A pilot's camera hangs under the nose of a spraying drone, and this part holds it there. The zero point is where an M6 screw comes down through the underside of the frame's floor, with a 1.6 mm washer of 18 mm diameter below it. The screw reaches 9.8 mm below that washer.

The camera weighs 80 g and has an M5 stud, 7 mm long, on its back. It looks straight ahead. The stud's axis lies 70 mm below the floor, and its seat 38 mm ahead of the screw. The lens reaches 31 mm ahead of that seat. The camera's two leads hang free beside the part. People will knock the camera or hold on to it when they move the machine: allow 50 N in any direction. It gets wet with spray and is hosed. We build 200 a year.

Two threaded ends at right angles, 70 mm down and 35 mm forward, can be one bent rod. I take 12 mm round 6061, bent soft, then heat-treated to T6 and anodised.

A level 50 N knock at the camera gives 50 × 70 = 3,500 N mm at the top. With the tapped hole taken out, the section modulus is about 159 mm³, so the stress is 22 MPa; a slanted push on the lens gives about 31 MPa. Strength would allow a thinner rod, but 12 mm leaves 3 mm of wall round the M6 thread and a firm seat on the washer.

A sideways push on the lens also twists the rod about its one screw, with 50 × 69 = 3,450 N mm. Tightened to 7 N m, with medium threadlocker, the screw clamps with about 5,800 N. At a friction of 0.15 and a mean radius of 4.7 mm, the rod's end alone then holds about 4,100 N mm.

The bend has a centre-line radius of 24 mm, twice the diameter, which soft rod takes, and it leaves 11 mm straight for the camera's thread. The top is tapped M6, 14 mm deep, and the front M5, 7 mm deep; its drilled hole ends 10.2 mm in, short of the bend.

Screwed home against the rod, the camera would stop at whatever angle the thread gives, up to half a turn from upright. So the front leg ends 3 mm short of the camera's seat, and an M5 thin nut, 2.7 mm high, goes on the stud, with medium threadlocker. The camera is then turned upright and the nut locked against the rod, with at least 3.5 mm of the stud in the thread. The gap is only 2.7 to 3.5 mm wide, so this takes an 8 mm spanner no thicker than 2.5 mm.

The camera thus doesn't bear on the rod, and its stud alone takes a knock. At the corner of the camera's case, 43 mm from the nut, 50 N gives 50 × 43 = 2,150 N mm, or about 340 MPa at the root of the M5 thread. I therefore ask the camera's designer for a stud of stainless steel A2-70, which yields at 450 MPa; one of 6061 would bend.

The model, in CadQuery, is of the rod alone, without the nut and the stud:

```python
"""Camera stay. Zero is the middle of the rod's top end, under the washer and so 1.6 mm below the floor; -x points ahead and z up."""

import math
import cadquery as cq


def tan(degrees):
    return math.tan(math.radians(degrees))


ARM_Z = 755
BEAM_H = 90
FRAME_LOW = ARM_Z - BEAM_H / 2
PLATE_T = 3  # decks and floors
FLOOR_Z = FRAME_LOW - PLATE_T
CAMERA_Z = 637
CAMERA_ROD = 12
CAMERA_BEND = 24
CAMERA_REACH = 38  # to the camera's seat
CAMERA_GAP = 3  # room for the thin nut that locks the camera upright
PITCH = {3: 0.5, 4: 0.7, 5: 0.8, 6: 1, 8: 1.25, 12: 1.75}


def tapped_hole(at, way, d, depth):
    """A blind thread is drilled three pitches deeper than it is tapped."""
    core = d - PITCH[d]
    core_depth = depth + 3 * PITCH[d]
    return (
        cq.Workplane(cq.Plane(origin=at, xDir=way, normal=(0, 1, 0)))
        .polyline([
            (0, 0),
            (0, d / 2),
            (depth, d / 2),
            (depth, core / 2),
            (core_depth, core / 2),
            (core_depth + core / 2 / tan(70), 0),
        ])
        .close()
        .revolve(360, (0, 0, 0), (1, 0, 0))
    )


PIN_WASHER = 1.6
CAMERA_DROP = FLOOR_Z - PIN_WASHER - CAMERA_Z
CAMERA_END = CAMERA_GAP - CAMERA_REACH

path = (
    cq.Workplane("XZ")
    .moveTo(0, 0)
    .lineTo(0, CAMERA_BEND - CAMERA_DROP)
    .tangentArcPoint((-CAMERA_BEND, -CAMERA_DROP), relative=False)
    .lineTo(CAMERA_END, -CAMERA_DROP)
)

stay = (
    cq.Workplane("XY")
    .circle(CAMERA_ROD / 2)
    .sweep(path)
    .cut(tapped_hole((0, 0, 0), (0, 0, -1), 6, 14))
    .cut(tapped_hole((CAMERA_END, 0, -CAMERA_DROP), (1, 0, 0), 5, 7))
)

result = stay
```
